To keep all wheels of a tote carrier on an uneven floor, both rear casters hang from one member that swings 3 degrees each way about a lengthwise pin; 200 a year. Measured from the pin's axis, it joins a bearing housing with a 30 mm spigot at the centre to two caster seats, whose upper faces lie 83 mm below and reach from 86 mm outward, with the casters' swivels 160 mm out. A battery 144 mm wide, its top 24.5 mm below the axis, must slide out underneath; its box is 154 mm wide up to 64 mm below, and frame parts begin 140 mm out. A floor step puts 556 N up and 321 N back on each caster's axle, which sits 155.5 mm below the pin and 52 mm behind the member's mid-plane.

The battery takes the straight path between the casters, so the member becomes a portal: an arm over the pack and a leg down each side. A flat profile does this without a bend, and I cut it by laser from 10 mm S355.

The legs start 88 mm out. At full swing their feet move 4.5 mm, which still clears the box. Each leg is 26 mm wide at its foot and widens to 40 mm above. The foot is one weak section: 52 N m fore and aft and 33 N m sideways give about 150 MPa, under half of the yield. The arm beside the housing is the other: 80 N m of twist, with 46 N m of bending fore and aft and 80 N m upward, gives an equivalent stress of about 155 MPa, also under half.

The arm is 38 mm deep. Round the 30.2 mm hole for the housing, the plate swells to a 20 mm radius. That edge is centred on the pin, so its 4.5 mm gap to the battery stays the same as the beam swings. Inner corners have a 12 mm radius to ease the stress. The housing and seats are welded on, then the whole is zinc-plated.

The model, in CadQuery:

```python
"""Tail beam. The pin's axis is Z, and Y is up. CASTER_H, PIN_Z, BEAM_Z and LEG_KNEE are heights above the floor."""

import cadquery as cq

CASTER_H = 100
BOSS_PLAY = 0.2
PIN_Z = 193
BEAM_T, BEAM_Z, BEAM_EYE_R, BEAM_RADII = 10, (177, 215), 20, (12, 30)  # the caster seats are as thick as the beam
LEG_X, LEG_FOOT, LEG_KNEE = (88, 128), 26, 150
BEAM_BOSS_D = 30

(inner, outer), (foot, knee, under, top) = LEG_X, (z - PIN_Z for z in (CASTER_H + BEAM_T, LEG_KNEE, *BEAM_Z))
half = [(inner, under), (inner, foot), (inner + LEG_FOOT, foot), (outer, knee), (outer, top)]

part = cq.Workplane("XY").polyline(half + [(-x, y) for x, y in half[::-1]]).close().extrude(BEAM_T)
for y, r in zip((under, top), BEAM_RADII):
    part = part.edges("|Z").filter(lambda e: abs(e.Center().y - y) < 1e-4).fillet(r)

part = part.union(cq.Workplane("XY").circle(BEAM_EYE_R).extrude(BEAM_T))
part = part.faces(">Z").workplane(origin=(0, 0, 0)).hole(BEAM_BOSS_D + BOSS_PLAY)

result = part
```
